- Job: the flat base that ties together a small four-wheel rover. One needed.
- Datum: plate centre; x right, y to the rear, in mm.
- Four motor brackets hang below on the diagonals. Each foot is 50 wide. M4 bolts at (±105.0, ±84.5), (±84.5, ±105.0) and (±96.9, ±76.4).
- Each wheel turns from 156.5 outward on its diagonal and stands higher than the plate, which must stop short of it.
- Camera yoke on top: M4 at (±67.5, -86.5).
- Body on top: M5 at (±58, -52) and (±58, 62).
- Line sensor below: M3 at (±14, -26).
- Cables rise at the centre through a grommet for a 25 hole.
- Load: 16 N up at each wheel, 172 from the centre, plus knocks.
- Mass: at most 0.8 kg. Indoors, with grit.

Everything bolts to two parallel faces, so a flat sheet does the job with no bends. The outline is a cross of two arms, each 116 wide and reaching 141, which leaves 15.5 mm to the wheel. A plain square with its corners at 156, just short of the wheels, would be only 44 mm wide at the outer bolts, too narrow for a 50 mm foot.

At the arm's root, 58 mm out, the stress is 16 x 114 / (116 x 5² / 6) = 4 MPa. Strength would allow thinner sheet. I take 5 mm for stiffness: the arm's bending lets the wheel rise about 0.1 mm, where 3 mm sheet would give over four times that. In 5052 it weighs about 0.7 kg; steel of that thickness would be 2 kg.

The laser cuts the outline, the 25 mm hole and the 5.5 mm holes. The 4.5 and 3.4 mm holes are smaller than the sheet is thick, so they are drilled. All corners are rounded to R22.

CAD program (FreeCAD, mm):

```python
"""Chassis plate."""

import math
import FreeCAD as App
import Part
from FreeCAD import Vector

CLEAR = {2: 2.4, 3: 3.4, 4: 4.5, 5: 5.5}  # clearance holes, ISO 273 medium
WHEEL_OUT = 172  # from the robot's centre, along the diagonal
CORNERS = {"front right": -45, "rear right": 45, "rear left": 135, "front left": 225}
BRACKET_FACE = -29.5  # the inner face of the bracket's leg, in the wheel's frame
PLATE_T = 5
ARM_REACH, ARM_W, ARM_R = 141, 116, 22
GROMMET_HOLE = 25
BRACKET_ROWS, BRACKET_SPAN = (8.5, 20), 29  # bolt rows behind the leg
LINE_Y = -26
LINE_SPAN = 28
STUD_X, STUD_FRONT, STUD_REAR = 58, -52, 62
STUDS = [(-STUD_X, STUD_FRONT), (STUD_X, STUD_FRONT), (STUD_X, STUD_REAR), (-STUD_X, STUD_REAR)]
SHAFT_Y = -101
CHEEK_BACK = 20
FOOT_W = 11
FOOT_SPAN = 135


def polar(r, angle):
    return r * math.cos(math.radians(angle)), r * math.sin(math.radians(angle))


def bracket_bolts():
    """Three bolts to each bracket, the third on the side away from the centre line."""
    places = []
    for angle in CORNERS.values():
        rows = []
        for row in BRACKET_ROWS:
            x, y = polar(WHEEL_OUT + BRACKET_FACE - row, angle)
            dx, dy = polar(BRACKET_SPAN / 2, angle - 90)
            rows.append([(x + side * dx, y + side * dy) for side in (-1, 1)])
        near, far = rows
        places += [*near, max(far, key=lambda p: abs(p[0]))]
    return places


BRACKET_BOLTS = bracket_bolts()
FOOT_BOLTS = [(side * FOOT_SPAN / 2, SHAFT_Y + CHEEK_BACK - FOOT_W / 2) for side in (-1, 1)]
LINE_POSTS = [(side * LINE_SPAN / 2, LINE_Y) for side in (-1, 1)]


def holes(diameter, places):
    return [Part.makeCylinder(diameter / 2, PLATE_T + 2, Vector(x, y, -1)) for x, y in places]


arm = Part.makeBox(2 * ARM_REACH, ARM_W, PLATE_T, Vector(-ARM_REACH, -ARM_W / 2, 0))
cross = arm.fuse(arm.rotated(Vector(0, 0, 0), Vector(0, 0, 1), 90)).removeSplitter()
corners = [e for e in cross.Edges if e.BoundBox.ZLength > PLATE_T / 2]
plate = cross.makeFillet(ARM_R, corners)
plate = plate.rotated(Vector(0, 0, 0), Vector(0, 0, 1), 45)

plate = plate.cut(
    holes(GROMMET_HOLE, [(0, 0)])
    + holes(CLEAR[4], BRACKET_BOLTS + FOOT_BOLTS)
    + holes(CLEAR[5], STUDS)
    + holes(CLEAR[3], LINE_POSTS)
)

result = plate
Part.show(result)
```
